- Guides the scrap drawer under a coil winder's table, above the operator's knees.
- Datum: X from the machine's middle plane, Y from the front of the base, Z 0 on the underside of two bearers.
- Bearers: X ±335 to ±385, Y 52 to 350, with M5 threads at X ±372, Y 110 and 292. Their undersides also keep the drawer from tipping.
- Drawer: 716 wide and 104.5 high over its slide tapes, which lie along both sides and under the floor's edges. Shut, it fills Y 80 to 463.5. It pulls out 300.
- Drawer weight 6 kg; clippings add little.
- Wire ends fall in from above through an opening 660 wide, Y 88 to 345, which must stay clear.
- A cabinet wall stands at Y 463.5 and stops the drawer.
- 150 sleeves a year.

The bearers already form a roof over the drawer's edges, so the sleeve only has to add a floor and two sides. I bend it as an open-topped channel with outward flanges, from 1.5 mm DC01, laser-cut and painted.

- **Fit.** Inside it is 717 mm wide, 0.5 mm more than the drawer on each side. The floor lies 105.5 mm under the bearers, which leaves 1 mm of lift.
- **Load.** With the drawer out 300 mm, 83.5 mm stays inside and its weight hangs 108 mm in front of the sleeve. The rear presses up on the bearers with 59 x 108 / 83.5 = 76 N, so the sleeve's front edge carries 59 + 76 = 135 N. The front screws take 135 x 212 / 182 = 157 N between them.
- **Floor.** The tapes bring this load in beside the walls, so the wide middle needs no ribs.
- **Length.** 382 mm, ending 1.5 mm before the cabinet wall, so that the drawer touches it and the sleeve does not.

The part in CadQuery (millimetres):

```python
"""Drawer sleeve."""

import cadquery as cq

CLEARANCE = {5: 5.5}
SHEET = 1.5
FRAME_Z = (107, 660)
TUBE = 50
DRAWER_RAIL_X = (335, 385)
HIGH_RAIL_Z = (FRAME_Z[1] - TUBE, FRAME_Z[1])
SLEEVE_HALF, SLEEVE_Y, SLEEVE_FLOOR = 360, (80, 462), 503
SLEEVE_SCREWS = [(x, y) for x in (-372, 372) for y in (110, 292)]

half = [
    (SLEEVE_HALF, SLEEVE_FLOOR),
    (SLEEVE_HALF, HIGH_RAIL_Z[0] - SHEET),
    (DRAWER_RAIL_X[1], HIGH_RAIL_Z[0] - SHEET),
    (DRAWER_RAIL_X[1], HIGH_RAIL_Z[0]),
    (SLEEVE_HALF - SHEET, HIGH_RAIL_Z[0]),
    (SLEEVE_HALF - SHEET, SLEEVE_FLOOR + SHEET),
]


def is_bend(edge):
    return abs(edge.Center().x) < DRAWER_RAIL_X[1] - 1


def is_inside(edge):
    return SLEEVE_FLOOR + SHEET / 2 < edge.Center().z < HIGH_RAIL_Z[0] - SHEET / 2


p = (
    cq.Workplane("XZ", origin=(0, SLEEVE_Y[0], 0))
    .polyline(half + [(-x, z) for x, z in half[::-1]])
    .close()
    .extrude(-(SLEEVE_Y[1] - SLEEVE_Y[0]))
)

# bent at each corner to an inside radius of one thickness
p = p.edges("|Y").filter(lambda e: is_bend(e) and is_inside(e)).fillet(SHEET)
p = p.edges("|Y").filter(lambda e: is_bend(e) and not is_inside(e)).fillet(2 * SHEET)

# clearance for the M5 screws into the bearers
p = p.cut(
    cq.Workplane("XY", origin=(0, 0, HIGH_RAIL_Z[0]))
    .pushPoints(SLEEVE_SCREWS)
    .circle(CLEARANCE[5] / 2)
    .extrude(-SHEET)
)

# the origin lies in the middle of the underside
result = p.translate((0, -(SLEEVE_Y[0] + SLEEVE_Y[1]) / 2, -SLEEVE_FLOOR))
```
